This part is the face to which users bolt their grippers on a 10 kg robot arm; 400 a year.

Tool side: four M6 threads on a 50 mm circle at 0, 90, 180 and 270°, and a central recess 31.5 H7, 6 mm deep. Tools also locate on 6 mm dowels on the same circle, at 30, 150, 210 and 330°.

Arm side: the cast nose has a 70 H7 bore, 6 mm deep. Take its floor as datum. The tool face lies at 12 mm. An O-ring sits in the bore's wall between 1.2 and 3.2 mm. Two 4 mm pins stand up to 4 mm out of the floor, on the 50 mm circle at 60 and 240°. The floor is 7 mm thick and can take threads. It has eight 6.5 mm openings on a 62 mm circle and one of 36 mm in the middle, which must all end up covered.

The last joints give 57 N m at most, as twist or as tilt. Splashes must stay out, and users must be able to exchange the part by hand.

Tools are bolted on and off here for years, so the threads decide the material: 7075-T6, turned from bar, drilled, reamed and anodised. It is a full disc 12 mm thick, which also covers the nose's openings.

The rim is 0.08 mm under the 70 mm bore, so that it slides in by hand. Its lower edge is broken by 0.8 mm, which ends below the O-ring's groove and lets the ring slip over it.

The circle is crowded, so the fixing screws share holes with the tool's dowels. Each 6 mm dowel hole is 7.5 mm deep, with an M3 screw head at its floor; 4.5 mm remain above the head for the dowel. Under 57 N m of tilt the worst of the four screws carries about 570 N. The M6 threads are 7.5 mm deep and their holes end 1.5 mm short of the back, so they don't leak. That holds only if they are finished with a flat-bottomed drill: the point of a common 5 mm drill is itself 1.5 mm long, and would come out at the back. Two reamed holes, 4.5 mm deep, slip over the nose's pins.

The model, in CadQuery:

```python
"""Tool flange. The floor of the nose's bore, the brief's datum, lies at z = 108, and the tool face at z = 120."""

import math
import cadquery as cq

WRIST = 120
LEAD_IN = 0.5
SLIDE = 0.08  # the rim is so much under the nose's H7 bore, so that the flange is exchanged by hand
SLIP, PIN_LEAD = 0.03, 0.3  # the hole that slides over a dowel is reamed so much over; the chamfer of its mouth
PITCH = {2: 0.4, 2.5: 0.45, 3: 0.5, 4: 0.7, 5: 0.8, 6: 1}
TAP_DRILL = {2: 1.6, 2.5: 2.05, 3: 2.5, 4: 3.3, 5: 4.2, 6: 5}
CLEAR = {2: 2.4, 2.5: 2.9, 3: 3.4, 4: 4.5, 5: 5.5, 6: 6.6}
quarters = lambda *angles: [a + 90 * k for k in range(4) for a in angles]


class NOSE:
    face = 114


class FLANGE:
    # threads and recess: ISO 9409-1-50-4-M6
    d = 70
    pcd = 50
    recess = 31.5
    recess_deep = 6
    thread = 6
    dowel = 6
    thread_deep = 7.5
    let_in = 6
    pin = 4
    screw = 3
    sunk = 7.5


FLANGE_DOWELS = (30, 150, 210, 330)  # this arm's own; the standard has one dowel hole, at 45 degrees
FLANGE_PINS, PIN_HOLE = (60, 240), 4.5  # a round pin and a diamond pin


def polar(r, angle):
    return r * math.cos(math.radians(angle)), r * math.sin(math.radians(angle))


def drill_depth(m, depth):
    return depth + 3 * PITCH[m]


FLANGE_FLOOR = NOSE.face - FLANGE.let_in
on_flange = lambda angles: [polar(FLANGE.pcd / 2, a) for a in angles]


def from_below(points):
    return [(x, -y) for x, y in points]


top = cq.Workplane("XY", origin=(0, 0, WRIST))
underside = cq.Workplane(cq.Plane(origin=(0, 0, FLANGE_FLOOR), xDir=(1, 0, 0), normal=(0, 0, -1)))

flange = (
    cq.Workplane("XY", origin=(0, 0, FLANGE_FLOOR))
    .circle((FLANGE.d - SLIDE) / 2)
    .extrude(WRIST - FLANGE_FLOOR)
    .faces("<Z").edges().chamfer(0.8)
    .faces(">Z").edges().chamfer(1.5)
    .copyWorkplane(top)
    .circle(FLANGE.recess / 2)
    .cutBlind(-FLANGE.recess_deep)
    .faces(">Z").edges(cq.selectors.RadiusNthSelector(0)).chamfer(LEAD_IN)
)

# Blind threads, drilled three pitches deeper.
flange = (
    flange.copyWorkplane(top)
    .pushPoints(on_flange(quarters(0)))
    .cboreHole(TAP_DRILL[FLANGE.thread], FLANGE.thread, FLANGE.thread_deep, drill_depth(FLANGE.thread, FLANGE.thread_deep))
)

# the tool's dowels; the flange's own screws lie at their floors, set in sealant
flange = (
    flange.copyWorkplane(top)
    .pushPoints(on_flange(FLANGE_DOWELS))
    .cboreHole(CLEAR[FLANGE.screw], FLANGE.dowel, FLANGE.sunk)
)

# Reamed and chamfered holes that slide over a dowel.
flange = (
    flange.copyWorkplane(underside)
    .pushPoints(from_below(on_flange(FLANGE_PINS)))
    .cskHole(FLANGE.pin + SLIP, FLANGE.pin + SLIP + 2 * PIN_LEAD, 90, PIN_HOLE)
    .copyWorkplane(underside)
    .pushPoints(from_below(on_flange(FLANGE_PINS)))
    .hole(FLANGE.pin - 0.2, PIN_HOLE + 1)
)

result = flange
```
